- Closes the rear of a robot joint over its circuit boards, and supports a slow tube. 1,500 a year, indoors.
- z = 0 is the housing's rear face, 80 mm across; a 69.02 mm rim stands 2.3 mm proud of it.
- Tube bearing 20 × 27 × 4 mm at z 21.7 to 25.7. It sets the cover's centre.
- Boards: 64.4 mm across, to z 18.1. A choke under 8 mm wide reaches z 21.7 at radius 19, 123°, and needs 0.9 mm of air.
- Sockets (radius, angle, width × depth): 22.5, 60°, 10.2 × 5.2; 23, 149° and 177°, 7 × 4.3; 20.5, 206°, 7.6 × 2.9; 23, 237°, 8.3 × 4.3; 23, 273°, 10.8 × 4.3.
- Transistors shed heat through a 3 mm pad at radius 18, 0°, from z 18.7.
- The arm's link, with a 70 mm opening, clamps here against 76 N m. On a 74 mm circle: eight M3 (±30°, ±45° about 0° and 180°), two 3 mm dowels (90°, 270°), six M2.5 housing threads every 60°.

The link's clamping force and the boards' heat both go through this piece, so it is aluminium, turned from 6061 bar.

The rim is 7 mm thick and, but for six notches, solid under the link, whose M3 screws pass straight through it into the housing. The heads of the cover's own six M2.5 screws are 2.5 mm high and on the rim's face would hold the link off, so each lies in a notch 5 mm wide and 2.7 mm deep, open at the rim's edge. The notches reach in to the radius of the front recess, 34.5 mm, and would break into it if it were 4.5 mm deep. It is 3 mm deep, which leaves 1.3 mm of metal between them and still clears the housing's 2.3 mm rim by 0.7 mm. The screws are M2.5 × 10 and reach 5.7 mm into the housing's 6.5 mm threads; 12 mm screws would reach 7.7 mm and bottom. Behind the 7 mm rim the cap is 68 mm across, 1 mm a side inside the link's opening. Its side wall is 1.4 mm and its end wall 1.8 mm.

The bearing sits in a 31 mm boss that stands out to the rear, so it takes no height from the boards. It goes in from inside against a 1 mm shoulder. The front pilot is 69.06 mm, 0.04 mm loose on the 69.02 mm rim, so that the bearing can centre the cover before the screws are tightened. Pilot and bearing seat are bored in one chucking. Dowel holes of 3 mm would spoil this: the M2.5 screws' holes let the cover turn 0.2 mm either way, so the dowels would jam or pull it off the bearing's centre. The two holes are therefore 3.2 mm, 0.1 mm clear all round. That is less than the cover can turn, so the dowels must stand in them while its screws are tightened.

Each socket gets a window with 0.7 mm all round. A recess 0.9 mm deep gives the choke its air without a hole.

The part in CadQuery (millimetres):

```python
"""Rear cover."""

import math
import cadquery as cq

TIGHT = 0.02  # the rim that the cover goes over is this much larger than 69 mm
COVER_PLAY = 0.04  # the cover centres itself on the tube's bearing before its screws are tightened
GRIP = 0.016  # interference of a thin bearing's outer ring, on the diameter
EDGE = 0.3  # lead-in and broken edge
CLEAR = {2: 2.4, 2.5: 2.9, 3: 3.4}  # clearance holes
BODY_D = 80
COVER_RIM = 7
SEAM = 0.4  # chamfer at the seams
RING_PCD = 74
COVER_ANGLES = [60 * k for k in range(6)]
NOTCH_W, COVER_NOTCH = 5, 2.7  # the cover's screw heads, 2.5 high, lie below the face that the link lands on
MOUNT_ANGLES = [a + b for a in (0, 180) for b in (-45, -30, 30, 45)]
MOUNT_PIN_HOLE = 3.2  # loose on the link's 3 mm dowels, so that the tube's bearing alone centres the cover
MOUNT_PIN_ANGLES = [90, 270]
BEARING_W = 4
SHOULDER_T = 1
TUBE_BEARING_D = 27
YOKE_D = 69
CAP_D, CAP_BORE, CAP_L, CAP_WALL, CAP_SHOULDER, CAP_SLOPE, COVER_RECESS, BOSS_D = 68, 65.2, 23.5, 1.8, 18.5, 0.6, 3, 31  # the recess ends short of the notches
CAP_FLOOR = CAP_L - CAP_WALL
BOSS_END = CAP_FLOOR + BEARING_W + SHOULDER_T
CHOKE_R, CHOKE_ANGLE, CHOKE_ROOM, CHOKE_RECESS = 19, 123, 8, 0.9  # the step-down converter's choke stands under a recess in the cap
PORTS = {  # radius, angle, width, depth and height of the sockets in the cap
    "power": (22.5, 60, 10.2, 5.2, 9),
    "bus in": (23, 149, 7, 4.3, 4.1),
    "bus out": (23, 177, 7, 4.3, 4.1),
    "usb": (20.5, 206, 7.6, 2.9, 5.2),
    "sto": (23, 237, 8.3, 4.3, 4.1),
    "io": (23, 273, 10.8, 4.3, 4.1),
}
PORT_PLAY = 0.7
PORT_R = 1.6
COVER_PILOT = YOKE_D + TIGHT + COVER_PLAY
COVER_SECTION = [
    (COVER_PILOT, 0, EDGE), (BODY_D, 0, SEAM), (BODY_D, COVER_RIM, 1), (CAP_D, COVER_RIM), (CAP_D, CAP_SHOULDER), (CAP_D - 2 * CAP_SLOPE * (CAP_L - CAP_SHOULDER), CAP_L),
    (BOSS_D, CAP_L), (BOSS_D, BOSS_END, EDGE), (TUBE_BEARING_D - 2, BOSS_END), (TUBE_BEARING_D - 2, CAP_FLOOR + BEARING_W),
    (TUBE_BEARING_D - GRIP, CAP_FLOOR + BEARING_W), (TUBE_BEARING_D - GRIP, CAP_FLOOR, EDGE), (CAP_BORE - 2 * CAP_SLOPE * (CAP_FLOOR - CAP_SHOULDER), CAP_FLOOR),
    (CAP_BORE, CAP_SHOULDER), (CAP_BORE, COVER_RECESS, EDGE), (COVER_PILOT, COVER_RECESS)]


def outline(corners):
    """The (radius, z) points of a section, with its chamfers."""
    plain = [(c[0] / 2, c[1]) for c in corners]
    points = []
    for k, corner in enumerate(corners):
        here = plain[k]
        if len(corner) == 2:
            points.append(here)
            continue
        for other in (plain[k - 1], plain[(k + 1) % len(plain)]):
            part = corner[2] / math.dist(here, other)
            points.append(tuple(a + (b - a) * part for a, b in zip(here, other)))
    return points


def around(pcd, angles):
    """Points on a pitch circle."""
    return [(pcd / 2 * math.cos(math.radians(a)), pcd / 2 * math.sin(math.radians(a))) for a in angles]


def holes(d, pcd, angles, depth, z=0):
    return cq.Workplane("XY", origin=(0, 0, z)).pushPoints(around(pcd, angles)).circle(d / 2).extrude(depth)


def notches(width, pcd, count, depth, z=0):
    """Round-bottomed notches from a pitch circle out through the rim."""
    return (
        cq.Workplane("XY", origin=(0, 0, z))
        .polarArray(pcd / 2 + width, 0, 360, count)
        .slot2D(3 * width, width)
        .extrude(-depth)
    )


def port_window(name):
    radius, angle, width, depth, _ = PORTS[name]
    return (
        cq.Workplane("XY")
        .box(depth + 2 * PORT_PLAY, width + 2 * PORT_PLAY, CAP_WALL, centered=(True, True, False))
        .edges("|Z")
        .fillet(PORT_R)
        .translate((radius, 0, CAP_FLOOR))
        .rotate((0, 0, 0), (0, 0, 1), angle)
    )


# The sockets stand in open windows, so the boards are not sealed
part = cq.Workplane("XZ").polyline(outline(COVER_SECTION)).close().revolve(360, (0, 0, 0), (0, 1, 0))
part = part.cut(notches(NOTCH_W, RING_PCD, len(COVER_ANGLES), COVER_NOTCH, COVER_RIM))
for d, angles in ((CLEAR[2.5], COVER_ANGLES), (CLEAR[3], MOUNT_ANGLES), (MOUNT_PIN_HOLE, MOUNT_PIN_ANGLES)):
    part = part.cut(holes(d, RING_PCD, angles, COVER_RIM))
for name in PORTS:  # windows for the sockets
    part = part.cut(port_window(name))
part = part.cut(holes(CHOKE_ROOM, 2 * CHOKE_R, [CHOKE_ANGLE], CHOKE_RECESS, CAP_FLOOR))

result = part
```
